Our robot's battery charger hangs on the left side of its mast and needs a housing that also carries it. Users plug the mains lead in from below.

The datum is on the mast's face, midway between the two lower screw points. M4 threads lie 65 to each side of it, with another pair 129 higher. A 30 mm cable hole is at the datum. The charger is 95 wide, 43 deep and 165 high; it starts 15 up and 5 out from the mast. Each of its sides has two M4 threads, 33 out, at 34 and 142 up. It weighs 0.9 kg and sheds about 30 W. A flat lid will be joined to the housing's top, and the control box begins 209 up.

Expect knocks from passing people. We fit one to each of 300 robots a year.

The charger has threads in both sides, so a hat-shaped sheet can hold it between its walls. I laser-cut 1.52 mm S235 and fold it four times. The outside is 98.6 mm wide, which leaves 95.56 mm inside for the charger's 95 mm. A width of 98 mm would leave 94.96 mm, which is no play at all: paint and some 0.3 mm of folding tolerance could keep the charger out. The charger's own screws, tightened last, draw the walls in. The flange holes are 130 mm apart, like the mast's threads. The housing stands 52 mm off the mast, 2.5 mm clear of the charger's front.

A 23 mm flange on each side lies on the mast and takes the four M4 screws. Holes in the side walls meet the charger's own threads, so the charger and housing come off as one unit.

The housing is 224 mm long and starts 20 mm below the datum. Its lower end stays open for the mains plug and cool air. Three slots near the top of each wall let warm air out above the charger. With its 1.52 mm lid, it ends 3.5 mm below the control box.

CAD program (build123d, mm):

```python
"""Charger cover. The brief's datum is at x = -110, y = -73, z = 901; -x points out from the mast, +y to the robot's front and +z up."""

import math
from build123d import *

T15 = 1.52
T2 = 1.9
T3 = 3.04
T5 = 4.76
BEND_R = {T15: 2, T2: 2, T3: 4, T5: 6}  # inside radius on the brake
CLEAR = {3: 3.4, 4: 4.5, 5: 5.5, 6: 6.6, 8: 9, 10: 11, 12: 13.5}
Z = Vector(0, 0, 1)
UP = (0, 0, 0)
LEFT = (0, -90, 0)
FRONT = Plane((0, 0, 0), (1, 0, 0), (0, -1, 0))  # sketches in x and z, extruded aft
HIGH = (Align.CENTER, Align.CENTER, Align.MAX)


def at(x=0, y=0, z=0, way=UP, turn=0):
    return Location((x, y, z), way) * Rot(0, 0, turn)


def outline(*corners):
    """A flat face through corners (x, y) or (x, y, radius)."""
    points, ends = [Vector(c[0], c[1]) for c in corners], []
    for k, (p, c) in enumerate(zip(points, corners)):
        a, b = (points[k - 1] - p).normalized(), (points[(k + 1) % len(points)] - p).normalized()
        r, half = c[2] if len(c) > 2 else 0, math.radians(a.get_angle(b)) / 2
        ends.append((p + a * (r / math.tan(half)), p + (a + b).normalized() * (r / math.sin(half) - r), p + b * (r / math.tan(half))) if r else (p, None, p))
    edges = []
    for (start, middle, end), following in zip(ends, ends[1:] + ends[:1]):
        if middle is not None:
            edges.append(Edge.make_three_point_arc(start, middle, end))
        if (following[0] - end).length > 1e-6:
            edges.append(Edge.make_line(end, following[0]))
    face = Face(Wire(edges))
    return face if face.normal_at().Z > 0 else -face


def folded(t, *corners):
    """The section of a folded sheet that lies to the left of the line through corners; a third number is that bend's inside radius."""
    points, near, far = [Vector(c[0], c[1]) for c in corners], [], []
    for k, (p, c) in enumerate(zip(points, corners)):
        a, b = (p - points[k - 1] if k else points[1] - p).normalized(), (points[k + 1] - p if k + 1 < len(points) else p - points[k - 1]).normalized()
        q, left = p + Z.cross(a + b) * (t / (1 + a.dot(b))), a.cross(b).Z > 0
        r = 0 if k in (0, len(points) - 1) else c[2] if len(c) > 2 else BEND_R[t]
        near.append((p.X, p.Y, r and r + t * left))
        far.append((q.X, q.Y, r and r + t * (not left)))
    return outline(*near, *far[::-1])


def bore(d, depth, *places):
    """Holes that go in against each place's +z."""
    with Locations(*places):
        Cylinder(d / 2, depth, align=HIGH, mode=Mode.SUBTRACT)


MAST_X = 110
CHARGER_X, CHARGER_Y, CHARGER_Z, CHARGER_FLANGE = -162, (-122.3, -23.7), (881, 1105), 23  # inside, 0.56 wider than the charger
CHARGER_SCREW_Y, CHARGER_SCREW_Z = (-138, -8), (901, 1030)  # the mast's threads
CHARGER_SCREWS = [(y, z) for y in CHARGER_SCREW_Y for z in CHARGER_SCREW_Z]
CHARGER_FIX = (-143, (935, 1043))

(y0, y1), (z0, z1), x = CHARGER_Y, CHARGER_Z, -MAST_X - T15
with BuildPart() as cover:
    with BuildSketch(Plane.XY.offset(z0)):
        add(folded(T15, (x, y1 + CHARGER_FLANGE), (x, y1), (CHARGER_X, y1), (CHARGER_X, y0), (x, y0), (x, y0 - CHARGER_FLANGE)))
    extrude(amount=z1 - z0)
    bore(CLEAR[4], T15, *(at(x, y, z, LEFT) for y, z in CHARGER_SCREWS))
    with BuildSketch(FRONT):
        with Locations((-144, z1 - 8), (-128, z1 - 8), (-136, z1 - 16)):  # vents
            SlotOverall(13, 3.5)
        with Locations(*((CHARGER_FIX[0], z) for z in CHARGER_FIX[1])):
            Circle(CLEAR[4] / 2)
    extrude(amount=-y0, mode=Mode.SUBTRACT)

result = cover.part
```
